This wall closes the rear of a small tracked robot's welded aluminium hull. Heights are from the belly plate's upper face; x is from the hull's middle, positive toward the vent.

- Stands between side walls 376 mm apart, on the belly plate.
- The deck's sealing rim is at height 147, faced after welding. Four M5 deck screws enter it at x = ±50 and ±150, 6 mm in from the outer face.
- A camera and a lamp have 17.9 mm necks at x = 0 and -68, height 121. Each carries an O-ring, 18.7 mm across when fitted, about 4 mm behind the outer face.
- Their bezel takes six M3 screws at x = 24, -25 and -43, heights 112 and 130.
- Vent: M12 x 1.5 at x = 120, height 121.
- Breaker, fitted from inside: M12 x 1 bushing, 10 mm long, at x = 0, height 60. Its outer boot nut is 5 mm thick, 16 mm across flats.
- IP65; 100 a year.

The deck screws settle the thickness. An M5 thread down the edge of a 12 mm plate leaves 3.5 mm of metal on each side, so no separate rim is needed. The plate is 6061, which welds to the rest of the hull, and its outline is laser cut, 376 x 148 mm with the 1 mm that is faced off the rim.

The neck seats need a better bore than the laser leaves, so they are bored to 18 mm on the mill. Each mouth opens at 20 degrees over 1.5 mm to 19.1 mm, wider than the fitted O-ring, which then isn't cut on its way in.

The breaker's bushing can't reach through 12 mm. A 24 mm counterbore from outside leaves a 4 mm panel: 4 + 5 mm of nut fits the 10 mm bushing. The bezel's M3 and the vent's thread go right through; the M3 screws are set in medium threadlocker, which also seals their holes. The deck's threads are tapped 14 mm deep after the rim is faced, so that they stand square to the finished face.

CAD program (build123d, mm):

```python
"""Hull tail. The belly plate's upper face, the brief's height 0, is at z = 65; the outer face is at y = 335."""

import math
from build123d import *

def grid(us, vs):
    return [(u, v) for u in us for v in vs]


HULL_X = 200
BELLY_Z = 60
RIM_Z = 212
TAIL_Y = 335
WALL = 12
BELLY_T = 5
VENT_X = 120
FLOOR_Z = BELLY_Z + BELLY_T
INSIDE_X = HULL_X - WALL
BREAKER_Z = 125
BREAKER_SEAT = 4
TAIL_SCREWS = grid((-150, -50, 50, 150), [TAIL_Y - WALL / 2])
DRIVE_CAM_X = 32
DRIVE_CAM_Z = 186
DRIVE_CAM_SCREWS = grid((-56, -7, 11), (-9, 9))
DRIVE_LENS_X, DRIVE_LAMP_X = -32, 36
NECK_SEAT, RING_LEAD, RING_LEAD_ANGLE = 18, 1.5, 20  # the O-ring's lead-in, ISO 3601-2
ADD = Mode.ADD
CUT = Mode.SUBTRACT
CENTRE = [(0, 0)]


def frame(origin, z=(0, 0, 1), x=None):
    return Location(Plane(origin, x_dir=x, z_dir=z))


def rect(us, vs, radius=0):
    """A rectangle between two pairs of limits."""
    with BuildSketch() as sketch:
        with Locations((sum(us) / 2, sum(vs) / 2)):
            Rectangle(abs(us[1] - us[0]), abs(vs[1] - vs[0]))
        if radius:
            fillet(sketch.vertices(), radius)
    return sketch.sketch


def discs(diameter, centres=CENTRE):
    with BuildSketch() as sketch:
        with Locations(*centres):
            Circle(diameter / 2)
    return sketch.sketch


def outline(*corners, edge=fillet):
    """A polygon; a third number at a corner rounds or chamfers it."""
    with BuildSketch() as sketch:
        with BuildLine():
            Polyline(*[corner[:2] for corner in corners], close=True)
        make_face()
        for u, v, size in (corner for corner in corners if len(corner) == 3):
            edge(sketch.vertices().sort_by_distance((u, v, 0))[0], size)
    return sketch.sketch


def pad(axis, sketch, start, end, mode=ADD):
    """Extrudes a sketch from start to end along X (sketch in y, z), Y (x, z) or Z (x, y)."""
    plane = {"X": Plane.YZ.offset(start), "Y": Plane.XZ.offset(-start), "Z": Plane.XY.offset(start)}[axis]
    extrude(plane * sketch, amount=end - start, dir=getattr(Axis, axis).direction, mode=mode)


def holes(axis, diameter, centres, start, end):
    pad(axis, discs(diameter, centres), start, end, CUT)


def turned(*corners, mode=ADD, at=Location()):
    """Revolves a half section (radius, z) about z; a third number chamfers that corner."""
    revolve(at * (Plane.XZ * outline(*corners, edge=chamfer)), Axis.Z.located(at), mode=mode)


def drive_camera_holes(face, inward):
    """The tapped holes behind a drive camera, and the seats for the two sealed necks, whose mouths are wider than the O-rings."""
    r, flare = NECK_SEAT / 2, RING_LEAD * math.tan(math.radians(RING_LEAD_ANGLE))
    holes("Y", 3, [(inward * (DRIVE_CAM_X + u), DRIVE_CAM_Z + v) for u, v in DRIVE_CAM_SCREWS], face, face + inward * WALL)
    for x in (inward * (DRIVE_CAM_X + u) for u in (DRIVE_LENS_X, DRIVE_LAMP_X)):
        holes("Y", NECK_SEAT, [(x, DRIVE_CAM_Z)], face, face + inward * WALL)
        turned((0, 0), (r + flare, 0), (r, RING_LEAD), (0, RING_LEAD), mode=CUT, at=frame((x, face, DRIVE_CAM_Z), (0, inward, 0)))


with BuildPart() as part:
    pad("Y", rect((-INSIDE_X, INSIDE_X), (FLOOR_Z, RIM_Z)), TAIL_Y - WALL, TAIL_Y)
    drive_camera_holes(TAIL_Y, -1)
    holes("Y", 12, [(VENT_X, DRIVE_CAM_Z)], TAIL_Y - WALL, TAIL_Y)  # M12 x 1.5 for the vent
    holes("Y", 12.2, [(0, BREAKER_Z)], TAIL_Y - WALL, TAIL_Y)
    holes("Y", 24, [(0, BREAKER_Z)], TAIL_Y - WALL + BREAKER_SEAT, TAIL_Y)
    holes("Z", 5, TAIL_SCREWS, RIM_Z - 14, RIM_Z)

result = part.part
```
